- Soft end for each landing leg of a 206 g drone: it grips smooth floors and spares furniture.
- The leg ends in a flat face of 7.6 x 6.8 mm, which must stand 3.2 mm above the ground.
- In the middle of that face is a 2.8 mm hole through a 1.0 mm floor. Above it the leg is hollow, 5.6 x 4.8 mm, with ample height.
- The foot must not stand out past the leg's end face.
- Hard landing: 22 N upward, or 10 N sideways, for a moment.
- Fitted by hand, without glue, and replaceable. It must not drop off in flight.
- Outdoors, dry, 5 to 35 °C.
- 240,000 a year.

Grip and a fit without glue both point to a soft rubbery material that can be squeezed through the hole. TPE does this and moulds as quickly as a hard plastic. Cured rubber would be slower at 240,000 a year.

The pad is 6.2 x 5.6 mm, inside the leg's end by at least 0.6 mm a side, and 3.2 mm high to set the leg's height. About 28 mm² of it bears on the leg round the neck, so 22 N gives 22 / 28 = 0.8 MPa. A 0.3 mm chamfer keeps the lower edge from catching.

The neck is 2.8 mm across and 1.0 mm long, to match the hole and the floor. Above it a 3.5 mm barb tapers to 2 mm, so it goes in with a push and resists coming out.

The mould parts along the foot's axis. Both halves then open away from the barb, and it need not be stripped out of a bore.

CAD program (CadQuery, mm):

```python
"""Foot."""

import cadquery as cq

THIN = 1.0
LEG_Z = 3.2
FOOT, FOOT_NECK_D, FOOT_BARB_D = (6.2, 5.6), 2.8, 3.5  # neck and barb


def turned(profile):
    """A profile of (radius, height) revolved about z."""
    return cq.Workplane("XZ").polyline(profile).close().revolve(360, (0, 0), (0, 1))


neck, barb = FOOT_NECK_D / 2, LEG_Z + THIN
foot = (
    cq.Workplane("XY")
    .rect(*FOOT)
    .extrude(LEG_Z)
    .edges("|Z")
    .fillet(0.8)
    .faces("<Z")
    .edges()
    .chamfer(0.3)
    .union(
        turned(
            [
                (0, LEG_Z),
                (neck, LEG_Z),
                (neck, barb),
                (FOOT_BARB_D / 2, barb),
                (FOOT_BARB_D / 2, barb + 0.4),
                (neck - 0.4, barb + 2),
                (0, barb + 2),
            ]
        )
    )
)

result = foot
```
